- Job: turns a motor's drive through 90 degrees in a small robot car, and passes it to a wheel farther out.
- Runs on a fixed 2 mm steel pin. Datum: the end of a 4 mm sleeve on that pin; heights run outward from it. A fixed ceiling stands at 12.1 mm.
- Input: a 10-tooth pinion, module 0.5, 20 degree teeth shifted out by 0.3 module, tip radius 3.08 mm, its axis crossing the pin's line 2.1 mm below the datum. Its teeth reach from 5.3 to 9.8 mm from the pin's axis. Ratio 3.2 to 1.
- Output: a 38-tooth wheel, module 0.5, 20 degree teeth shifted in by 0.3 module, at heights 9.4 to 11.6 mm, 12.5 mm from the pin's axis. Ratio 38 to 12.
- In between, on the output wheel's axis, turn a gear of 8.35 mm radius at heights 4.0 to 6.2 mm, and below it its hub of 2.8 mm radius.
- Torque up to 6.4 mN m; about 2,500 rpm.
- 6,000 a year.

The two ratios give 32 face teeth and a 12-tooth pinion. I make both as one acetal moulding, so no joint has to carry the torque, and acetal runs on the steel pin with little grease.

The face teeth are 1 mm high and lie from 7.8 to 8.8 mm out. At a radius of 8 mm their pitch equals the pinion's, π × 0.5 mm. They stand on a disc 1.3 mm thick, whose 8.9 mm radius clears the hub beside it by 0.8 mm.

A long neck carries the pinion past the gear in between. Its radius is about 3.7 mm, which leaves some 0.45 mm to that gear's tips. It is slightly larger than the pinion and widens towards the disc, so the mould's core draws off over pinion and neck together.

The pinion is 3.2 mm long and starts 1 mm before its wheel. The bore is 2.15 mm, and a 4 mm hub at each end leaves 0.15 mm to the sleeve and to the ceiling.

The model, in FreeCAD:

```python
"""Crown gear. Face teeth for the motor's pinion, and a short pinion on a long neck for the output wheel, here called the idle gear.

Z runs outward from the tips of the face teeth, which lie 0.15 mm above the datum, the sleeve's end.
CROWN_W, IDLE_WHEEL_W and COVER_DEPTH count from the wall that the pin stands on, 8.6 mm below the datum.
"""

import math
import FreeCAD as App
import Part
from FreeCAD import Vector

RIB_DRAFT = 0.6
LEAD_IN = 0.3
MODULE, PRESSURE_ANGLE, SHIFT, BACKLASH = 0.5, 20.0, 0.3, 0.1
CROWN_TEETH = 32
CROWN_PINION = 12
CROWN_INNER, CROWN_OUTER, CROWN_TOOTH, CROWN_DISC = 7.8, 8.8, 1.0, 1.3
CROWN_TOOTH_INNER, CROWN_TOOTH_OUTER = (0.44, 1.0), (0.34, 1.44)  # width at tip and root
GEAR_FACE = 2.2
GEAR_PLAY = 0.15
END_PLAY = 0.15
PIN_HUB_D = 4.0
IDLE_WHEEL_W = 18.0
PIN_D = 2.0
PIN_COLLAR = (3.5, 1.6)
SLEEVE_LENGTH = 7.0
CROWN_W = PIN_COLLAR[1] + SLEEVE_LENGTH + END_PLAY
COVER_DEPTH = 19.0
CAP_HEIGHT = 3.0
CAP_FLOOR = 1.3


def polar(radius, angle):
    return Vector(radius * math.cos(angle), radius * math.sin(angle), 0)


def gear_outline(teeth, pinion):
    """Involute teeth with one tooth on +X. Pinions are shifted out and have short tips; wheels are shifted in."""
    shift, alpha = (SHIFT if pinion else -SHIFT), math.radians(PRESSURE_ANGLE)
    pitch = MODULE * teeth / 2
    base, root = pitch * math.cos(alpha), pitch + MODULE * (shift - 1.25)
    tip = pitch + MODULE * (shift + (0.85 if pinion else 1))
    thickness = MODULE * (math.pi / 2 + 2 * shift * math.tan(alpha)) - BACKLASH / 2
    involute = lambda angle: math.tan(angle) - angle
    half = lambda r: thickness / (2 * pitch) + involute(alpha) - involute(math.acos(min(base / r, 1)))
    foot = base if base > root + 0.1 else root
    flank = (foot, (3 * foot + 2 * tip) / 5, tip)
    step = 2 * math.pi / teeth
    outline = []
    for a in (k * step for k in range(teeth)):
        if foot > root:
            outline.append(Part.LineSegment(polar(root, a - half(foot)), polar(foot, a - half(foot))))
        outline.append(Part.Arc(*[polar(r, a - half(r)) for r in flank]))
        outline.append(Part.Arc(polar(tip, a - half(tip)), polar(tip, a), polar(tip, a + half(tip))))
        outline.append(Part.Arc(*[polar(r, a + half(r)) for r in reversed(flank)]))
        if foot > root:
            outline.append(Part.LineSegment(polar(foot, a + half(foot)), polar(root, a + half(foot))))
        outline.append(Part.Arc(polar(root, a + half(foot)), polar(root, a + step / 2), polar(root, a + step - half(foot))))
    return Part.Face(Part.Wire([curve.toShape() for curve in outline]))


def bore(diameter, start, end, lead=LEAD_IN):
    """A bore along Z with a lead-in at its lower end."""
    hole = Part.makeCylinder(diameter / 2, end - start, Vector(0, 0, start))
    return hole.fuse(Part.makeCone(diameter / 2 + lead, diameter / 2, lead, Vector(0, 0, start)))


back, length = CROWN_TOOTH + CROWN_DISC, IDLE_WHEEL_W + GEAR_FACE - CROWN_W
neck, hub = IDLE_WHEEL_W - CROWN_W - 1, COVER_DEPTH + CAP_HEIGHT - CAP_FLOOR - END_PLAY - CROWN_W

profiles = []
for radius, (tip, root) in ((CROWN_INNER, CROWN_TOOTH_INNER), (CROWN_OUTER, CROWN_TOOTH_OUTER)):
    profiles.append(Part.makePolygon([
        Vector(radius, -tip / 2, 0),
        Vector(radius, tip / 2, 0),
        Vector(radius, root / 2, CROWN_TOOTH),
        Vector(radius, -root / 2, CROWN_TOOTH),
        Vector(radius, -tip / 2, 0),
    ]))
tooth = Part.makeLoft(profiles, True)

crown = Part.makeCylinder(CROWN_OUTER + 0.1, CROWN_DISC, Vector(0, 0, CROWN_TOOTH))
teeth = [tooth.rotated(Vector(0, 0, 0), Vector(0, 0, 1), k * 360 / CROWN_TEETH) for k in range(CROWN_TEETH)]
neck_radius = MODULE * (CROWN_PINION / 2 + 1 + SHIFT)
neck_foot = neck_radius + (neck - back) * math.tan(math.radians(RIB_DRAFT))
neck_cone = Part.makeCone(neck_foot, neck_radius, neck - back, Vector(0, 0, back))
pinion = gear_outline(CROWN_PINION, True).translated(Vector(0, 0, neck)).extrude(Vector(0, 0, length - neck))
pin_hub = Part.makeCylinder(PIN_HUB_D / 2, hub)
crown = crown.multiFuse(teeth + [neck_cone, pinion, pin_hub])
crown = crown.cut(bore(PIN_D + GEAR_PLAY, 0, hub)).removeSplitter()

result = crown
Part.show(result)
```
